The lifting arm of a duct robot has two long links, joined near their root by a cross bar. When the brush catches, it pushes the arm sideways. A diagonal brace from the arm's lever to the right-hand link should take that push.

Seen from above, from the middle of the arm's shaft:
- first fixing point 18 mm right, 10 mm ahead, M4 thread in the lever;
- second fixing point 41.2 mm right, 146 mm ahead, M4 thread in the link;
- both lie in one flat plane, with free space above.

Load along the brace: up to 650 N, pull or push.
Dry, dusty air. The arm's weight counts, since the actuator lifts it.
Yearly need: 60.

The two fixing points are 138 mm apart in one plane, so a flat bar does it, with no bends. Push is the harder case, because a thin bar buckles before it yields.

I take 6061 sheet 3 mm thick and 12 wide. Its weak second moment is 12 × 3³ / 12 = 27 mm⁴. With pinned ends it buckles at π² × 69,000 × 27 / 138² = 966 N, about one and a half times the load. At 2 mm it would buckle at under 300 N. In pull the weakest section is beside a hole: 7.5 × 3 mm carry 650 N at 29 MPa.

The holes are plain 4.5 mm clearance for M4, which also takes up small errors between lever and link. The ends are half round about the holes, so no corner sticks out over the narrow link.

A laser cuts outline and holes in one pass. Then it is tumbled and anodised.

The part in CadQuery (millimetres):

```python
"""Strut. The origin is the first fixing point, on the underside, and x runs to the second; STRUT_FOOT and STRUT_TOP count from the middle of the arm's shaft."""

import math
import cadquery as cq

GAP = 0.2  # beside a piece that lies or swings between others
CLEAR = {3: 3.4, 4: 4.5, 5: 5.5, 6: 6.6}  # ISO 273 clearance holes
LINK_T = 10
CHEEK_OUT = 35
BUSH_T = 1
LINK_X = CHEEK_OUT + GAP + BUSH_T
LEVER_CROWN = 20
STRUT_W, STRUT_T = 12, 3
STRUT_FOOT, STRUT_TOP = (18, LEVER_CROWN / 2), (LINK_X + LINK_T / 2, 146)  # across and along the arm
STRUT_L = math.dist(STRUT_FOOT, STRUT_TOP)

result = (
    cq.Workplane("XY")
    .center(STRUT_L / 2, 0)
    .slot2D(STRUT_L + STRUT_W, STRUT_W)
    .pushPoints([(-STRUT_L / 2, 0), (STRUT_L / 2, 0)])
    .circle(CLEAR[4] / 2)
    .extrude(STRUT_T)
)
```
